While a balancing robot runs, someone turns this part to set a gain, through 300° and against about 0.02 N m. It sits on a potentiometer in the top deck. Measured from the deck's upper face, the 6 mm shaft ends 20.2 mm up, and its last 10 mm has a flat 1.5 mm from the axis. Round the shaft, a fixed threaded bush reaches 4.2 mm up. Two toggle switches stand close by, the nearer 26 mm from the shaft, with levers up to 14.5 mm high, and fingers must not knock them. The carrying handle's top is 43 mm above the deck, and nothing else should stand higher. One a year is needed.

Fingers have to work close to two switch levers, so the knob is slim and tall: 17 mm across and 27 long. Mounted 7 mm above the deck, it clears the fixed bush by 2.8 mm and reaches 34 mm, well over the levers and below the handle's top. Turning it takes 0.02 / 0.0085 = 2.4 N at the rim, so a plain surface will do.

It is turned from aluminium bar, with 0.8 mm chamfers where fingers touch it. The 6 mm bore is reamed and stops at 15 mm; the shaft enters 13.2, and the top stays closed.

An M3 set screw, 8 mm from the lower end, meets the shaft's flat 15 mm above the deck, near the middle of the flat. The wall is thick enough to sink the screw below the surface.

CAD program (build123d, mm):

```python
"""Knob; z = 0 is its lower end, 7 mm above the deck."""

from build123d import *

LEAD_IN = 0.4
SHAFT_D = 6
KNOB_D = 17
KNOB_L = 27
KNOB_BORE_L = 15
KNOB_SCREW_Z = 8
UP = (Align.CENTER, Align.CENTER, Align.MIN)

with BuildPart() as knob:
    Cylinder(KNOB_D / 2, KNOB_L, align=UP)
    chamfer(knob.edges().filter_by(GeomType.CIRCLE), 2 * LEAD_IN)
    with Locations(Rot(180, 0, 0)):
        CounterSinkHole(SHAFT_D / 2, SHAFT_D / 2 + LEAD_IN, KNOB_BORE_L, 90)
    with Locations(Location((0, 0, KNOB_SCREW_Z), (0, 90, 0))):
        Cylinder(1.5, KNOB_D, align=UP, mode=Mode.SUBTRACT)  # M3 set screw

result = knob.part
```
